A removable cover for a robot's battery box, needed 150 times a year. The box is 256 x 206 mm outside.

Taking the box's centre as datum, M3 threads lie at x = 0, ±62.35 and ±124.7 along both sides at y = ±99.7, with one more at the middle of each end, (±124.7, 0). Metal stops round the threads carry the cover and leave 2.3 mm for a rubber gasket on the rim.

A foam pad, 180 x 156 mm, is glued underneath and holds down a 4.4 kg battery, also when the robot rolls over. The box must survive immersion under 1 m of water, which presses on the cover with 10 kPa. Operators handle the box with gloves or bare hands.

Water is the larger load: 0.01 MPa over 256 x 206 mm is about 530 N, against 43 N for the battery upside down. A flat 6061 plate 3.04 mm thick then sags by about 0.5 mm in the middle, which the foam below takes up. The stops carry the edge, so the gasket's squeeze does not depend on screw torque.

A flat plate needs no forming: it is laser-cut, its edges are broken on the router, and the twelve 3.4 mm holes are drilled in a jig.

The plate is 262 x 212 mm, 3 mm over the box all round, with corners rounded at 2 mm. Hands meet that overhanging edge, so it has a 0.3 mm chamfer above and below.

CAD program (CadQuery, mm):

```python
"""Battery lid."""

import cadquery as cq

BOX_L = 256
BOX_W = 206
BOX_LID_T, BOX_LID_OVER = 3.04, 3
BOX_EDGE = 3.3
BOX_SCREWS = [(x * (BOX_L / 2 - BOX_EDGE), side * (BOX_W / 2 - BOX_EDGE)) for side in (1, -1) for x in (-1, -0.5, 0, 0.5, 1)]
BOX_SCREWS += [(end * (BOX_L / 2 - BOX_EDGE), 0) for end in (1, -1)]
BREAK = 0.3  # chamfer on the cut edges that a hand meets
CLEARANCE = {3: 3.4, 4: 4.5, 5: 5.5, 6: 6.6, 8: 9}  # ISO 273, medium

lid = (
    cq.Workplane("XY")
    .box(BOX_L + 2 * BOX_LID_OVER, BOX_W + 2 * BOX_LID_OVER, BOX_LID_T, centered=(True, True, False))
    .edges("|Z")
    .fillet(2)
    .faces("<Z or >Z")
    .edges()
    .chamfer(BREAK)
    .faces(">Z")
    .workplane(origin=(0, 0, BOX_LID_T))
    .pushPoints(BOX_SCREWS)
    .hole(CLEARANCE[3])
)

result = lid
```
